On a motor's shaft end, this piece passes the pull of an M6 countersunk screw, about 5 kN, to the pulley's hub. The hub has an outside of Ø34 and a Ø22 bore with a 6 mm keyway that reaches 13.8 mm from the axis, and its end face is 0.5 mm beyond the end of the shaft; the screw's head is Ø13.4 with a 90° cone, and it must not stand out, since hands and belts pass close by. 20,000 are needed a year, for use in oil mist.

The screw's cone pushes the middle down while the hub holds only the edge, so the piece has to be stiff across the Ø22 bore. I make it a 5 mm thick disc of C45, blanked and then countersunk.

**Outside.** Ø28 laps the hub by 3 mm and covers the keyway's end, all but its two corners. With the keyway taken off, about 218 mm² bears on the hub, so 5 kN presses with 23 MPa. It also stays well inside the Ø34 hub.

**Hole.** Ø6.6 clears the M6 thread, and a 90° countersink of Ø13.44 takes the head flush. The cone is 3.4 mm deep, which leaves 1.6 mm of straight hole under it, so the edge isn't sharp and the head bears on its full cone.

The shaft ends 0.5 mm short of the hub, so a flat underside clamps the pulley and never the shaft.

CAD program (CadQuery, mm):

```python
"""Pulley washer."""

import cadquery as cq

CLEAR = {3: 3.4, 4: 4.5, 5: 5.5, 6: 6.6}  # ISO 273 clearance holes
END_WASHER_D = 28
END_WASHER_T = 5
END_HEAD_D = 13.44


washer = (
    cq.Workplane("XY")
    .circle(END_WASHER_D / 2)
    .extrude(END_WASHER_T)
    .faces(">Z")
    .workplane()
    .cskHole(CLEAR[6], END_HEAD_D, 90)
)

result = washer
```
